Lower half of the housing for a small WiFi camera slung under a toy quadcopter. Datum: the lens axis, at the middle of the housing; x forward, y left, z up; mm.
- Upper half: meets at z 0, rim 40×25, corner radius 5, wall 1. Its two bosses press on the board's top and take 1.7×6 screws at −15.6, 0 and 9.4, 8.
- Board: 31.6×21.8×0.8, centre x −2.5, underside z −6.9. A WiFi chip near x −6.5 helps to turn up to 0.9 W into heat.
- Lens module: 8.5 square, x 14.3 to 18.8; barrel 7 across, to x 21.8.
- Cable plug: enters from the right at x 9.2, into a socket 5.5 wide, z −6.1 to −2.7.
- Ribbon connector on the board, x 3.2.
- Ground: z −21 when landed, with 8 to stay clear.
- 100,000 a year.

The ground allows a depth of 13 mm, and the board and its screws need only 10.1 mm. That leaves 10.9 mm clear when landed. Everything opens upward or downward, so the shell is moulded in ABS without slides, with 1 mm walls and 2° of draft.

Two posts support the board, and the screws pass up through them from wells in the foot. Each head bears on 1 mm of plastic, so about 4 mm of thread is left for the upper boss. A rib 14 mm long backs the board under the ribbon connector.

Four slots of 10 × 1.2 mm under the WiFi chip let heat out. A notch in the right wall, open at the rim, lets the cable plug in. Two pads carry the lens module, and a half snout reaches 0.2 mm past the barrel to guard its front.

CAD program (CadQuery, mm):

```python
"""Camera bottom. The datum, on the lens axis at the middle of the housing, lies at (1, 0, -29) here."""

import math
import cadquery as cq

WALL = 1.0
DRAFT = 0.6
CLEAR = 1.9
WELL = 3.6
LEAD_SOCKET = (5.5, 3.4, 4.2)
CAMERA_L, CAMERA_W, CAMERA_R, CAMERA_X = 40, 25, 5, 1
CAMERA_SEAM = -29
CAMERA_FOOT = -39.1
CAMERA_WALL = 1.0
CAMERA_FRONT = CAMERA_X + CAMERA_L / 2
SNOUT_D, SNOUT_L, BARREL_D, SENSOR = 9.2, 2, 7, (4.5, 8.5, 8.5)
SENSOR_X = CAMERA_FRONT - CAMERA_WALL - 0.2 - SENSOR[0]
CAMERA_VENTS = (-5.5, -1, 2.6, 4, 10, 1.2)  # forward, left, pitch, count, length, width
CAMERA_SCREWS = ((-14.6, 0), (10.4, 8))
CAMERA_BOARD_Z = -35.9
CAMERA_BOARD_T = 0.8
CAMERA_BOARD_TOP = CAMERA_BOARD_Z + CAMERA_BOARD_T
CAMERA_SOCKET, CAMERA_SOCKET_AT = LEAD_SOCKET, (10.2, -6.8)  # Molex PicoBlade, lying
FLEX_SOCKET = (4.4, 17.4, 2)
FLEX_DEPTH = 3
TAIL_L = 12.5
TAIL_T = 0.15
TAIL_Z = CAMERA_BOARD_TOP + FLEX_SOCKET[2] / 2
TAIL_BEND = CAMERA_SEAM - SENSOR[2] / 2 - TAIL_Z
TAIL_REACH = TAIL_L - (math.pi / 2 - 1) * TAIL_BEND - TAIL_T / 2  # behind the sensor, once it is bent
FLEX_SOCKET_X = SENSOR_X - TAIL_REACH + FLEX_DEPTH - FLEX_SOCKET[0] / 2


def flare(root, tip, draft=DRAFT):
    return 2 * abs(tip - root) * math.tan(math.radians(draft))


def post(d, root, tip, x, y):
    """A round boss or cored hole along z: d across at its tip, wider toward its root."""
    return cq.Solid.makeCone(
        (d + flare(root, tip)) / 2, d / 2, tip - root, cq.Vector(x, y, root), cq.Vector(0, 0, 1)
    )


def pad(length, width, root, tip, x, y, draft=DRAFT):
    """A rib, pad or cored pocket along z: length by width at its tip, wider toward its root."""
    more = flare(root, tip, draft)
    plane = cq.Plane(origin=(x, y, root), xDir=(1, 0, 0), normal=(0, 0, math.copysign(1, tip - root)))
    return cq.Workplane(plane).rect(length + more, width + more).extrude(abs(tip - root), taper=draft)


def camera_half(edge, wall=0.0):
    """The camera's body from its seam to its foot, wall inside its outer face."""
    outline = (
        cq.Sketch()
        .rect(CAMERA_L - 2 * wall, CAMERA_W - 2 * wall)
        .vertices()
        .fillet(CAMERA_R - wall)
    )
    seam = cq.Plane(origin=(CAMERA_X, 0, CAMERA_SEAM), xDir=(1, 0, 0), normal=(0, 0, -1))
    return (
        cq.Workplane(seam)
        .placeSketch(outline)
        .extrude(CAMERA_SEAM - CAMERA_FOOT - wall, taper=2)
        .faces("<Z")
        .edges()
        .fillet(edge - wall)
    )


def camera_shell(edge):
    """The lower shell of the camera, with its half of the snout and the pads that cradle the sensor."""
    floor = CAMERA_FOOT + CAMERA_WALL
    snout = cq.Solid.makeCone(
        (SNOUT_D + flare(-WALL, SNOUT_L, 6)) / 2,
        SNOUT_D / 2,
        SNOUT_L + WALL,
        cq.Vector(CAMERA_FRONT - WALL, 0, CAMERA_SEAM),
        cq.Vector(1, 0, 0),
    )
    above = cq.Workplane("XY", origin=(CAMERA_FRONT, 0, CAMERA_SEAM)).box(
        4 * SNOUT_L, 2 * SNOUT_D, SNOUT_D, centered=(True, True, False)
    )
    barrel = (
        cq.Workplane("YZ", origin=(CAMERA_FRONT, 0, CAMERA_SEAM))
        .circle(BARREL_D / 2 + 0.1)
        .extrude(1.5 * SNOUT_L, both=True)
    )
    shell = camera_half(edge).union(snout).cut(above).cut(camera_half(edge, CAMERA_WALL)).cut(barrel)
    for side in (-1, 1):
        y = side * (SENSOR[1] - 0.4) / 2
        shell = shell.union(
            pad(2, 1.4, floor - 0.3, CAMERA_SEAM - (SENSOR[2] / 2 + 0.1), SENSOR_X + 2, y)
        )
    return shell


floor = CAMERA_FOOT + CAMERA_WALL
bottom = camera_shell(3)
for x, y in CAMERA_SCREWS:
    clearance = (
        cq.Workplane("XY", origin=(x, y, CAMERA_FOOT))
        .circle(CLEAR / 2)
        .extrude(CAMERA_BOARD_Z - CAMERA_FOOT)
    )
    bottom = (
        bottom.union(post(WELL + 2 * CAMERA_WALL, floor - 0.3, CAMERA_BOARD_Z, x, y))
        .cut(post(WELL, CAMERA_FOOT, CAMERA_BOARD_Z - WALL, x, y))
        .cut(clearance)
    )
bottom = bottom.union(pad(CAMERA_WALL, 14, floor, CAMERA_BOARD_Z, FLEX_SOCKET_X, 0))
bottom = bottom.cut(
    pad(
        CAMERA_SOCKET[0] + 0.4,
        4,
        CAMERA_SEAM,
        CAMERA_BOARD_TOP - 0.2,
        CAMERA_SOCKET_AT[0],
        -CAMERA_W / 2,
        draft=2,
    )
)
x, y, pitch, count, length, width = CAMERA_VENTS
vents = (  # vents under the WiFi chip
    cq.Workplane("XY", origin=(x, y, CAMERA_FOOT))
    .rarray(pitch, 1, count, 1)
    .rect(width, length)
    .extrude(floor - CAMERA_FOOT)
)

result = bottom.cut(vents)
```
